A slowly turning magnetic drum picks steel grit out of coolant. Its thin shell needs an end at each side that joins it to the shaft and keeps the magnets dry.

- Datum: the drum's axis. The shaft is 24 mm across, of stainless steel, and runs right through.
- The shell is stainless tube, 118 mm inside, 1 mm thick and 302 mm long. The ends must not stand out beyond it.
- Ring magnets weighing 6 kg fill the shell and need at least 280 mm of its length.
- The drive gives 8 N m at 2.3 rpm. A rubber roller presses on the drum with 110 N.
- The drum runs half in water-based coolant, all day.
- The ends should not draw grit to themselves.
- Eighty are needed a year, two for each drum.

The disc sits in coolant beside strong magnets, so it should neither rust nor carry their field. Stainless 304 does both and welds to the stainless shaft and shell.

It is a plain ring but for a small vent, 117.7 mm outside, and 24.2 mm inside to slide over the shaft. The shell is 118 mm inside. A disc of that size would have no play there, and one cut 0.1 mm large wouldn't go in, so I leave 0.3 mm. I make it 8 mm thick. Two discs then leave 286 mm for the magnets. The shaft alone doesn't hold the disc square: 0.2 mm of play over 8 mm lets the rim lean 58.85 × 0.2 / 8 = 1.5 mm either way. So the disc is set flush with the shell's end all round, and tacked, before it is welded.

Strength is no issue. If one disc takes the full 8 N m, the force at the shaft is 8,000 / 12 = 667 N. Round a weld with a 2 mm throat that is about 4 MPa. The weld runs all round because it is also the seal. It shuts air in as well, which warms and, without a vent, blows through the last of the seam. So the disc has a 4 mm hole, 30 mm from the axis, which opens into the bore of the ring magnets. One hole to a drum would do, but this way both discs are alike. Both holes are closed with a spot of weld once the drum is cool.

The disc lies flush with the shell's end, which gives the welder an open corner. Laser cutting makes it in one operation, with no turning, since the welds close the small gaps.

The part in OpenSCAD (millimetres):

```openscad
// Drum disc.

$fn = 192;

CART_SHAFT_D = 24;
DRUM_D = 120;
DRUM_DISC_T = 8;
SHELL_PLAY = 0.3;  // on the diameter; the weld closes it
VENT_D = 4;  // lets warm air out during welding, then is welded shut
VENT_R = 30;
eps = 0.01;

inside = CART_SHAFT_D + 0.2;
outside = DRUM_D - 2 - SHELL_PLAY;
length = DRUM_DISC_T;

difference() {
    cylinder(d = outside, h = length);
    translate([0, 0, -eps])
        cylinder(d = inside, h = length + 2 * eps);
    translate([VENT_R, 0, -eps])
        cylinder(d = VENT_D, h = length + 2 * eps);
}
```
